- One of four screws that clamp a motor's front flange, aluminium housing and rear bearing carrier together.
- Datum: the seat under the head, at the bottom of a 6 mm counterbore, 5 mm deep. The head must stay inside it.
- From the seat: 3.4 mm clearance hole for 116 mm, then an M3 thread in cast aluminium, 8.5 mm deep, with a 4 mm funnel at its mouth. The rear cover closes over the far end, so nothing may reach beyond 124.5 mm.
- Clamp force at least 1,000 N at 20 °C.
- All clamped parts are aluminium and may reach 125 °C.
- Tightened from the front with a hand driver.
- Needed: 20,000 a year.

No standard M3 screw is this long, and 20,000 a year justify heading our own from 23MnB4 wire. The thread is rolled, and the screw is hardened to class 10.9.

The length is 123 mm. It puts 7 mm into the carrier, about 6 mm of it in full thread, and stays 1.5 mm short of the far face. The shank keeps the 2.7 mm of the wire on which the thread is rolled. Only the last 12 mm are threaded.

At 0.9 N m the screw pulls about 0.9/(0.2 × 0.003) = 1,500 N, or 300 MPa in the thread. When the parts reach 125 °C, the aluminium stretches it further. With a rigid housing that adds at most another 300 MPa. The sum of 600 MPa is why I harden it: class 10.9 yields at 940 MPa, class 8.8 at only 640.

The 5.5 mm socket head is 3 mm high and lies 2 mm below the surface.

The model, in CadQuery:

```python
"""Flange screw. A through bolt: the shank keeps the size of the wire on which the thread is rolled."""

import math
import cadquery as cq

M3 = 3
HEAD_D, SOCKET, SOCKET_DEPTH = 5.5, 2.5, 0.55  # ISO 4762: head, key; depth of the socket in diameters
TIE_L, TIE_SHANK_D, TIE_THREAD_L = 123, 2.7, 12  # the flange screws run through the housing into the carrier

head = (
    cq.Workplane("XY")
    .circle(HEAD_D / 2)
    .extrude(M3)
    .faces(">Z")
    .edges()
    .chamfer(M3 / 10)
)
socket = (
    cq.Workplane("XY", origin=(0, 0, M3))
    .polygon(6, SOCKET / math.cos(math.pi / 6))
    .extrude(-SOCKET_DEPTH * M3)
)
shank = cq.Workplane("XY").circle(TIE_SHANK_D / 2).extrude(TIE_THREAD_L - TIE_L)
thread = (
    cq.Workplane("XY", origin=(0, 0, -TIE_L))
    .circle(M3 / 2)
    .extrude(TIE_THREAD_L)
    .faces("<Z")
    .edges()
    .chamfer(0.12 * M3)
)

result = head.cut(socket).union(shank).union(thread)
```
